Front body of a drone's tilting camera, 20,000 a year. Origin where the pivot axis (x) crosses the lens axis (z, forward); y up.

- Two cheeks, 14 apart and 1.6 thick, clamp it with M2 × 4 screws on the pivot axis. Pilots reset the tilt often.
- A 1.2 × 5 screw through the right cheek (-x), at y = -5.5, z = -0.7, ends the tilt.
- Lens: thread M7 × 0.35, rear end at z = -1, shoulder at 4.1, focus ±0.4. A 1.3 thick lock ring goes under the shoulder.
- Sensor board: 13.6 × 14 × 0.8, front face at z = -3. Its sensor is 7.4 × 5.8 × 0.8. A filter glass, 7.6 × 7.6 × 0.3, belongs in front of it.
- A rear cover and the board are held by two 1.2 × 6 screws at (5.1, -5.1) and (-5.1, 5.1), which reach z = -0.4.

A crash loads it with 5 N. Focus must survive heat from the sensor.

Focus depends on the distance from thread to sensor, so I want a plastic that moves little with heat and damp: PBT with 30% glass, injection moulded. The M7 thread is tapped afterwards and runs from z = 2.4 to -1.5. The lock ring fits between its end and the lens shoulder, with 0.4 mm left for focus.

Often-used M2 screws would wear out a plastic thread. Brass inserts, 3 mm across and 2.5 mm long, are moulded into bosses 4.9 mm wide that reach the cheeks. The end-stop screw is seldom touched and forms its own thread in a 0.95 mm hole.

A pocket of 8.2 × 8 mm, 1.5 mm deep, takes filter and sensor. It leaves 0.4 mm between them, and 0.1 mm between filter and lens when the lens is screwed fully in.

Two corners have screw holes 3.1 mm deep. The other two have 1 mm pegs that locate the board. Ribs run from the lens tube to all four.

The part in CadQuery (millimetres):

```python
"""Camera housing."""

import cadquery as cq

CHEEK_X = 7
STOP_BELOW = 5.5
STOP_BEHIND = 0.7
CAMERA_W, CAMERA_H, CAMERA_R = 13.6, 14, 0.6
LENS_THREAD = 7
HOUSING_BACK, HOUSING_LEDGE, HOUSING_FACE, HOUSING_TUBE = -3, -1.4, 0.6, 2.4
FACE_W, FACE_FOOT_W, LENS_TUBE_D, RIB_W = 9.6, 12.4, 8.8, 2.6
BOSS_D, INSERT_D, INSERT_L, TIP_ROOM = 4.9, 3, 2.5, 0.5  # the pivot bosses are thickened round their brass inserts
SENSOR_ROOM = (8.2, 8)
SENSOR_ROOM_DEPTH = 1.5
SENSOR_BOARD_T = 0.8
CORNER = 5.1
PEG_D = 1
CASE_PILOT = (0.95, 3.1)
STOP_PILOT_L = 3.8
STOP_BOSS_D = 2.6
STOP_BOSS_L = 4.5
STOP_DRAFT = 0.07
PIVOT_SCREW_D = 2
CASE_SCREWS, PEGS = [(CORNER, -CORNER), (-CORNER, CORNER)], [(CORNER, CORNER), (-CORNER, -CORNER)]


def insert_hole(side):
    """The room of a moulded-in insert, and behind it that for the screw's tip."""
    cheek = cq.Workplane("YZ", origin=(side * CHEEK_X, 0, 0))
    tip = cheek.circle(PIVOT_SCREW_D / 2).extrude(-side * (INSERT_L + TIP_ROOM))
    return cheek.circle(INSERT_D / 2).extrude(-side * INSERT_L).union(tip)


def stop_pilot():
    return (
        cq.Workplane("YZ", origin=(STOP_DRAFT - CHEEK_X, -STOP_BELOW, -STOP_BEHIND))
        .circle(CASE_PILOT[0] / 2)
        .extrude(STOP_PILOT_L)
    )


def side_boss(x, y, z, width):
    """Round in front, and drafted back to the parting; drawn on (y, z)."""
    r = width / 2 - 0.1
    return (
        cq.Workplane("YZ", origin=(x, 0, 0))
        .moveTo(y + r, z)
        .threePointArc((y, z + r), (y - r, z))
        .lineTo(y - width / 2, HOUSING_BACK)
        .lineTo(y + width / 2, HOUSING_BACK)
        .close()
    )


def make_camera_housing():
    back = cq.Workplane("XY", origin=(0, 0, HOUSING_BACK))
    ledge = cq.Workplane("XY", origin=(0, 0, HOUSING_LEDGE))
    face = cq.Workplane("XY", origin=(0, 0, HOUSING_FACE))

    rib = (  # ribs to the four corners
        ledge.rect(2 * CAMERA_H, RIB_W + 1.6)
        .workplane(offset=HOUSING_FACE - HOUSING_LEDGE)
        .rect(2 * CAMERA_H, RIB_W)
        .loft(ruled=True)
    )
    outline = cq.Sketch().rect(CAMERA_W, CAMERA_H).vertices().fillet(CAMERA_R)
    front = (  # the sloping front
        ledge.rect(FACE_FOOT_W, FACE_FOOT_W + 0.8)
        .workplane(offset=HOUSING_FACE - HOUSING_LEDGE)
        .rect(FACE_W, FACE_W)
        .loft(ruled=True)
    )
    sensor_room = cq.Sketch().rect(*SENSOR_ROOM).vertices().fillet(0.2)

    return (
        back.rect(2 * CAMERA_H, 2 * CAMERA_H)
        .extrude(HOUSING_LEDGE - HOUSING_BACK)
        .union(rib.rotate((0, 0, 0), (0, 0, 1), 45))
        .union(rib.rotate((0, 0, 0), (0, 0, 1), -45))
        .intersect(back.placeSketch(outline).extrude(HOUSING_FACE - HOUSING_BACK, taper=1))
        .union(front)
        .union(side_boss(0, 0, 0, BOSS_D).extrude(CHEEK_X, both=True))  # for the pivot screws
        .union(side_boss(STOP_DRAFT - CHEEK_X, -STOP_BELOW, -STOP_BEHIND, STOP_BOSS_D).extrude(STOP_BOSS_L))
        .union(face.circle(LENS_TUBE_D / 2).extrude(HOUSING_TUBE - HOUSING_FACE))
        .cut(back.placeSketch(sensor_room).extrude(SENSOR_ROOM_DEPTH))
        .cut(cq.Workplane("XY").circle(LENS_THREAD / 2).extrude(2 * HOUSING_TUBE, both=True))
        .cut(back.pushPoints(CASE_SCREWS).circle(CASE_PILOT[0] / 2).extrude(CASE_PILOT[1]))
        .union(back.pushPoints(PEGS).circle(PEG_D / 2).extrude(-(SENSOR_BOARD_T - 0.1)))
        .cut(insert_hole(1))
        .cut(insert_hole(-1))
        .cut(stop_pilot())
    )


result = make_camera_housing()
```
